For an outdoor electrics cabinet, 275 deep and 500 wide, design the top.

- Datum: front edge and centreline, top surface.
- The shell is 1.5 mm 5052 sheet, bent round front and sides. At the open rear it has a flange 20 wide on each side. The top is welded to it.
- A door seal runs round the rear face, 7 to 13 mm in from the cabinet's edges. It needs a flat, continuous face along the top as well.
- An 80 mm fan hangs below, 140 behind the front edge on the centreline: 76 mm airway, four 4.8 mm screws on a 71.5 square.
- Two antennas with M12 studs: 167 back and 200 left; 102 back and 175 left.
- A separate hood shelters the fan and is fixed without holes. Under it a collar, 100 square and 30 high, is welded on round the fan's opening and keeps out water that runs along the roof.
- Rain. Five a year.

The seal decides the shape. The rear edge is bent down 20 mm, as wide as the shell's side flanges, so the seal at 7 to 13 mm lies well inside it. The flange is 459 long and fits between the side flanges with 0.5 at each end. Those gaps are welded shut and ground flush, so the seal meets one flat frame.

The other three edges stay flat and lie on top of the shell for welding. The sheet is 1.5 mm 5052, the same as the shell: it bends to a 1.5 mm inside radius and welds well. Small relief cuts at both ends of the bend, 2 wide and 5 deep, keep the corners from tearing. They open into the cabinet above the seal, so they are welded shut along with the gaps.

All openings are laser-cut in the flat: 76 for the fan, four of 5 for its screws, and two of 12.2 for the antennas. Nothing else pierces the roof.

The part in build123d (millimetres):

```python
"""Cabinet roof. x runs rearward, with the front edge at x = 260; y runs to the right from the centreline, and the top surface lies on z = 0."""

from dataclasses import dataclass
from functools import cache
from build123d import *

CAB_X0 = 260
CAB_X1 = 535
CAB_Y = 250  # half the width
CAB_T, CAB_FLANGE = 1.5, 20  # the seams and corner gaps of cabinet and door are welded shut and ground flush
FAN_X = 400
FAN_HOLES = 71.5
FAN_HOLE = 76
PUCK_AT = (427, -200)
AERIAL_AT = (362, -175)
PITCH = {3: 0.5, 4: 0.7, 5: 0.8, 6: 1, 8: 1.25, 10: 1.5, 12: 1.75}
DOWN = (Align.CENTER, Align.CENTER, Align.MAX)


@dataclass
class Holes:
    """Like holes that go into a face; the plane's z points out of it."""

    plane: Plane
    at: list
    d: float
    depth: float
    through: bool = False
    tap: float = 0  # length of thread; d is then its major diameter
    fine: float = 0  # pitch, if it isn't the coarse one
    counter: tuple = None  # diameter and depth of a counterbore
    sink: float = 0  # diameter of a 90 degree countersink
    ream: bool = False

    @property
    def pitch(self):
        return self.fine or PITCH[self.d]

    @property
    def core(self):
        return round(self.d - self.pitch, 2) if self.tap else self.d


def top_at(z):
    return Plane.XY.offset(z)


def drill(*sets):
    for holes in sets:
        with Locations(*[holes.plane.location * Pos(*p) for p in holes.at]):
            Cylinder(holes.core / 2, holes.depth, align=DOWN, mode=Mode.SUBTRACT)
            if holes.tap:
                Cylinder(holes.d / 2, holes.tap, align=DOWN, mode=Mode.SUBTRACT)
            if holes.counter:
                Cylinder(holes.counter[0] / 2, holes.counter[1], align=DOWN, mode=Mode.SUBTRACT)
            if holes.sink:
                Cone(holes.d / 2, holes.sink / 2, (holes.sink - holes.d) / 2, align=DOWN, mode=Mode.SUBTRACT)


def square(half_x, half_y=None, x=0, y=0):
    return [(x + a * half_x, y + b * (half_y or half_x)) for a in (-1, 1) for b in (-1, 1)]


def bent(plane, line, t, r):
    """The section of bent sheet: t thick to the left of the line, with inside radius r."""
    points = [Vector(p) for p in line]
    lefts = [(b - a).normalized().rotate(Axis.Z, 90) for a, b in zip(points, points[1:])]
    other = [p + (m + n) * (t / (1 + m.dot(n))) for p, m, n in zip(points, [lefts[0], *lefts], [*lefts, lefts[-1]])]
    with BuildSketch(plane) as section:
        Polygon(*[(p.X, p.Y) for p in points + other[::-1]], align=None)
        for k in range(1, len(points) - 1):
            turns_left = lefts[k - 1].cross(lefts[k]).Z > 0
            for corner, radius in ((other[k], r if turns_left else r + t), (points[k], r + t if turns_left else r)):
                fillet(section.vertices().sort_by_distance(corner)[0], radius)
    return section.sketch


FAN_BOLTS = square(FAN_HOLES / 2, x=FAN_X)


def cabinet_end(way, holes):
    """Roof or floor: its outer face lies on z = 0, and its flange turns the given way, between the shell's flanges."""
    half, relief = CAB_Y - CAB_FLANGE - 0.5, 2
    line = [(CAB_X1 - 10, 0), (CAB_X1, 0), (CAB_X1, way * CAB_FLANGE)][::way]
    with BuildPart() as end:
        with BuildSketch():
            with Locations(((CAB_X0 + CAB_X1) / 2, 0)):
                RectangleRounded(CAB_X1 - CAB_X0, 2 * CAB_Y, 2 * CAB_T)
            with Locations((CAB_X1, 0)):
                Rectangle(10, 2 * (half + relief), mode=Mode.SUBTRACT)
        extrude(amount=way * CAB_T)
        extrude(bent(Plane.XZ, line, CAB_T, CAB_T), half, both=True)
        drill(*holes)
    return end.part


@cache
def make_cabinet_roof():
    top = top_at(0)
    return cabinet_end(-1, [Holes(top, at, d, CAB_T) for at, d in (([(FAN_X, 0)], FAN_HOLE), (FAN_BOLTS, 5), ([PUCK_AT, AERIAL_AT], 12.2))])


result = make_cabinet_roof()
```
